Under the top deck of a drone's hub lie the autopilot, fuses and plugs. A removable cover closes the way to them and carries the satellite receiver's mast. Measured from the hub's centre, x forward:

- The opening is an octagon, 132 mm across flats.
- M3 threads for the cover lie under the deck at (±76, ±67.5).
- Other screw heads, 5.5 mm wide, stand on the deck at (±76, ±84.5).
- Arm latches sweep everything beyond a radius of 127 mm.
- The mast, 16 mm wide, stands at the centre. Two M3 screws at (0, ±4.5) hold it from below.
- The receiver's 3 mm lead comes down at (40, 0) and needs a rubber-lined way through.
- Mast and receiver weigh about 50 g.
- It comes off in the field with one hex key. 150 are needed a year.

The screws lie well outside the opening, so a plain octagon that reached them would be mostly waste. I use a small octagon with four ears.

It is 144 mm across flats, which laps the opening's edge by 6 mm all round. Two crossed bars, 16 mm wide, run out from the middle and end in round ears on the four screws. The ears reach a radius of 110 mm, clear of the latches, and keep 6 mm from the neighbouring screw heads.

The material is 2 mm phenolic laminate, routed in one pass with all its holes. It carries only 50 g, and it doesn't disturb the compass above it.

Screw holes are 3.4 mm, so that four screws find their threads easily in the field. The lead passes a 12 mm hole, which takes a grommet with an 8 mm bore.

The part in CadQuery (millimetres):

```python
"""Hatch."""

import math

import cadquery as cq

M3_CLEAR = 3.4
ARMS = 8
PLATE_T = 2
WINDOW_R = 6
HATCH_APOTHEM = 72
HATCH_EAR_R = 8
GNSS_HOLE_X, GNSS_HOLE_D = 40, 12
RAIL_Y = 76
HANGER_X = 76
HANGER_SCREWS = 17
MAST_SCREWS = 9


def pair(x, y):
    return [(x, -y), (x, y)]


def grid(width, depth, y=0):
    return [(u * width / 2, y + v * depth / 2) for u in (-1, 1) for v in (-1, 1)]


HATCH_HOLES = grid(2 * HANGER_X, 2 * RAIL_Y - HANGER_SCREWS)  # over the M3 threads under the deck
MAST_HOLES = pair(0, MAST_SCREWS / 2)

hatch = cq.Workplane("XY").polygon(ARMS, 2 * HATCH_APOTHEM / math.cos(math.pi / ARMS)).extrude(PLATE_T)
for x, y in HATCH_HOLES[:2]:
    length = 2 * (math.hypot(x, y) + HATCH_EAR_R)
    angle = math.degrees(math.atan2(y, x))
    hatch = hatch.union(cq.Workplane("XY").slot2D(length, 2 * HATCH_EAR_R, angle).extrude(PLATE_T))

hatch = (
    hatch.edges("|Z")
    .filter(lambda e: math.hypot(e.Center().x, e.Center().y) < HATCH_APOTHEM + HATCH_EAR_R)
    .fillet(WINDOW_R)
)

hatch = (
    hatch.faces(">Z")
    .workplane(origin=(0, 0, 0))
    .pushPoints([(GNSS_HOLE_X, 0)])
    .hole(GNSS_HOLE_D)
    .pushPoints(HATCH_HOLES + MAST_HOLES)
    .hole(M3_CLEAR)
)

result = hatch
```
